In each side frame of a paddock stand, a horizontal leg and an upright leaning 14 degrees toward it are both round tubes, 32 mm across, in one plane. This part runs diagonally between them and keeps the angle from opening when the stand is levered down. Measured forward from the wheel axle and up from the floor, its line meets the leg's axis at 151, 19 mm and the upright's at 23, 201 mm. It is pulled with up to 2.2 kN. The upright has an air hole where the two meet. Twenty thousand are needed a year, in a frame that is painted and used outdoors.

The pull is small for a steel section, so weight and weldability decide. A 19 x 1.2 mm tube in S235 has 67 mm² of section, and 2.2 kN puts only 33 MPa in it.

The line between the two points is 222 mm long. It meets the leg at 55 degrees and the upright at 49, so the two ends differ. Each is sawn on the slant, then coped with a 32 mm cutter set to its own angle, so that it wraps the neighbouring tube with a gap small enough for a MIG fillet. The open bore faces the air hole in the upright, which lets hot air out while the last weld is closed.

CAD program (CadQuery, mm):

```python
"""Brace. The places in the side frame are measured from the wheel axle (y) and the floor (z), but the part is built along x:
its origin is where its line meets the leg's axis, x runs to the upright, and z points to the bend between the two tubes."""

from math import cos, radians, sin, sqrt
import cadquery as cq

TUBE_D = 32
BEND_R = 80  # of the knee, the bend that joins the leg to the upright
STRUT_D = 19  # this part's tube
STRUT_WALL = 1.2
WHEEL_D = 75.5
CARRIER_D = 20
SADDLE = 5  # the wheel axle runs in a round carrier, let so deep into the knee
PAD_T = 3  # height of the leg's underside above the floor, set by a floor pad
LEAN = 14  # of the upright, toward the handle
BRACE_Y = 151  # where the brace meets the leg
BRACE_ANGLE = 55


def way(angle):
    """Unit vector in a side frame's plane, so many degrees up from +y."""
    return cq.Vector(0, cos(radians(angle)), sin(radians(angle)))


AXLE = cq.Vector(0, 0, WHEEL_D / 2)
LEG_Z = TUBE_D / 2 + PAD_T
KNEE_Z = LEG_Z + BEND_R
KNEE = cq.Vector(0, sqrt((BEND_R + (TUBE_D + CARRIER_D) / 2 - SADDLE) ** 2 - (KNEE_Z - AXLE.z) ** 2), KNEE_Z)
KNEE_END = KNEE + way(180 - LEAN) * BEND_R
BRACE_FOOT = cq.Vector(0, BRACE_Y, LEG_Z)
BRACE_WAY = way(180 - BRACE_ANGLE)
BRACE_L = (BRACE_FOOT - KNEE_END).dot(way(-LEAN)) / -BRACE_WAY.dot(way(-LEAN))  # between the tubes' axes
BRACE_COPES = [(0, BRACE_ANGLE), (BRACE_L, BRACE_ANGLE - LEAN + 90)]  # place along it, and angle of the tube met


brace = (
    cq.Workplane("YZ")
    .circle(STRUT_D / 2)
    .circle(STRUT_D / 2 - STRUT_WALL)
    .extrude(BRACE_L)
)
for x, angle in BRACE_COPES:
    tube = (
        cq.Workplane("XY")
        .circle(TUBE_D / 2)
        .extrude(3 * TUBE_D / 2, both=True)
        .rotate((0, 0, 0), (0, 1, 0), 90 - angle)
        .translate((x, 0, 0))
    )
    brace = brace.cut(tube)

result = brace
```
